Final shaft of a steering servo: it takes the last gear stage and turns the horn.
- Datum: z = 0 at the underside of the driving pinion's teeth; mm.
- Pinion: 10 teeth, module 0.5, 25 degrees, shift +0.35, 10.75 away, teeth to z 4.6. Ratio 3.3:1.
- Ball bearings: 5 x 13 x 4 from z -6.8 to -2.8; 6 x 13 x 3.5 from z 7.3 to 10.8.
- Other wheels pass 3.25 from the axis at z -2.55 to -1.65, and 3.42 at z 4.6 to 7.1. Gear room 17.44 wide.
- Seal ring, 0.8 cord, at z 11.4 in a 7.3 bore.
- Horn: 25-tooth spline, 5.9 over tips, 5.35 at roots, M3 centre screw; shaft tip at z 17.4.
- Angle sensor's sprung blade, 1.8 thick and 2.5 wide, reaches up to z -4.5.
- Stall: 4.41 N m with a 226 N side pull at z 20.
- Wet surroundings; 5,000 a year.

Gear, journals and spline are one piece of 16MnCr5, so no joint between them has to pass 4.41 N m. It is turned, hobbed and broached, then case-hardened, ground and nickel plated; the plating protects the seal's track from water.

The ratio gives 33 teeth. With a shift of -0.35 they suit the pinion at 10.75 mm, and the 17.1 mm tip circle clears the room by 0.17 mm. The face is 4.4 mm wide.

The neighbouring wheels set the diameters beside the gear: 6.2 mm below, clear by 0.15 mm, and 6.6 mm above, clear by 0.12 mm. The 6.6 mm shoulder still bears on the upper inner ring, with 0.1 mm of float.

The spline ends in a 5.3 mm groove. With the M3 thread inside, stall gives 168 MPa in torsion there. The tail has a slot 1.78 mm wide and 2.5 mm deep, slightly tight on the 1.8 mm blade, so the angle is read without play.

The part in CadQuery (millimetres):

```python
"""Output shaft. z = 0 is the gear's underside."""

import cadquery as cq
from math import acos, atan2, cos, hypot, pi, radians, sin, tan

lead_in = 0.2

module, teeth, shift, gear_tip_d, pressure_angle, backlash = 0.5, 33, -0.35, 17.1, 25, 0.04
pitch_r = module * teeth / 2
root_r = pitch_r - (1.25 - shift) * module
root_fillet = 0.3  # the hob's tip radius in modules
bush_proud = 0.1
end_play = 0.05
deck_top = 25.6
gear_room_z = 35.6
first_z = deck_top + bush_proud + end_play
first_l = 2.5
third_z = first_z + first_l + end_play
spline_teeth, spline_d, spline_root_d, spline_land = 25, 5.9, 5.35, 0.15  # standard 25T servo spline
spline_z, tip_z, tip_chamfer = 40.9, 45.7, 0.6
tip_thread = 3
tip_thread_l = 5
tip_drill = 2.5
tip_drill_l = 6.5
tip_csk = 3.7
runout_d, runout_z = 5.3, 40.4  # the groove that the spline ends in
output_z, output_w, shoulder_d, neck_d, output_float = third_z, 4.4, 6.6, 6.2, 0.1
shoulder_z = gear_room_z - output_float
top_bearing_bore, tail_bearing_bore, tail_bearing_w = 6, 5, 4  # 618/6 and 619/5, open
plating = 0.01
seat_fit = 0.01
journal_d, tail_d = (bore - 2 * plating - seat_fit for bore in (top_bearing_bore, tail_bearing_bore))  # before plating
tail_z = 21.5
neck_z = tail_z + tail_bearing_w
key_w, key_l, key_depth = 1.78, 3.4, 2.5


def level(z):
    return cq.Workplane("XY", origin=(0, 0, z))


def toothed():
    """Outline of involute teeth with the root fillets that the hob leaves, one tooth on +X."""
    angle, step, tip, nose = radians(pressure_angle), 2 * pi / teeth, gear_tip_d / 2, root_fillet * module
    thick = module * (pi / 2 + 2 * shift * tan(angle)) - backlash
    nose_x = (pi * module - thick) / 2 - (pitch_r - root_r) * tan(angle) - nose * (1 - sin(angle)) / cos(angle)

    def root(slope):
        """Radius and angle from the tooth's middle of what the hob's nose cuts where it has that slope."""
        x, y = nose_x + nose * sin(slope), root_r + nose * (1 - cos(slope))
        lag = (pitch_r - y) * tan(slope)
        return hypot(lag, y), step / 2 - (x - lag) / pitch_r - atan2(lag, y)

    def flank(r):
        roll = acos(pitch_r * cos(angle) / r)
        return r, thick / (2 * pitch_r) + tan(angle) - angle - tan(roll) + roll

    def spots(polar, side, turn=0):
        return [(r * cos(turn + side * a), r * sin(turn + side * a)) for r, a in polar]

    hollow = [root((pi / 2 - angle) * k / 4) for k in (4, 3, 2)]
    rise = hollow[:1] + [flank(hollow[0][0] + (tip - hollow[0][0]) * k / 4) for k in range(1, 5)]
    outline = cq.Workplane("XY")
    for k in range(teeth):
        turn = k * step
        outline = (
            outline.spline(spots(rise, -1, turn))
            .threePointArc((tip * cos(turn), tip * sin(turn)), spots(rise, 1, turn)[-1])
            .spline(spots(rise[::-1], 1, turn))
            .spline(spots(hollow + [(root_r, step / 2)], 1, turn) + spots(hollow[::-1], -1, turn + step))
        )
    return outline.close()


def serration():
    """The corners of the spline's section."""
    tip, root, step = spline_d / 2, spline_root_d / 2, 2 * pi / spline_teeth
    land = spline_land / spline_d
    tooth = [(root, land - step / 2), (tip, -land), (tip, land), (root, step / 2 - land)]
    return [(r * cos(k * step + a), r * sin(k * step + a)) for k in range(spline_teeth) for r, a in tooth]


def end_bevel(d, z, size):
    """The ring that a 45 degree chamfer takes off the upper end of teeth."""
    return (
        cq.Workplane("XZ")
        .polyline([(d / 2 - size, z), (d / 2 + size, z), (d / 2 + size, z - 2 * size)])
        .close()
        .revolve(360, (0, 0, 0), (0, 1, 0))
    )


shaft = (
    level(spline_z - output_z)
    .polyline(serration())
    .close()
    .extrude(tip_z - spline_z)
    .cut(end_bevel(spline_d, tip_z - output_z, tip_chamfer))
)

# Gear, journal, tail, slot for the potentiometer's blade
steps = [(0, tail_z), (tail_d - 2 * lead_in, tail_z), (tail_d, tail_z + lead_in), (tail_d, neck_z), (neck_d, neck_z), (neck_d, output_z),
         (shoulder_d, output_z), (shoulder_d, shoulder_z), (journal_d, shoulder_z), (journal_d, runout_z - lead_in),
         (journal_d - 2 * lead_in, runout_z), (runout_d, runout_z), (runout_d, spline_z), (0, spline_z)]
core = (
    cq.Workplane("XZ")
    .polyline([(d / 2, z - output_z) for d, z in steps])
    .close()
    .revolve(360, (0, 0, 0), (0, 1, 0))
)
shaft = shaft.union(core).union(toothed().extrude(output_w))
shaft = (
    shaft.copyWorkplane(level(tip_z - output_z))
    .pushPoints([(0, 0)])
    .cskHole(tip_thread, tip_csk, 90, depth=tip_thread_l)
    .pushPoints([(0, 0)])
    .hole(tip_drill, tip_drill_l)
)
slot = level(tail_z - output_z).slot2D(key_l, key_w).extrude(key_depth)

result = shaft.cut(slot)
```
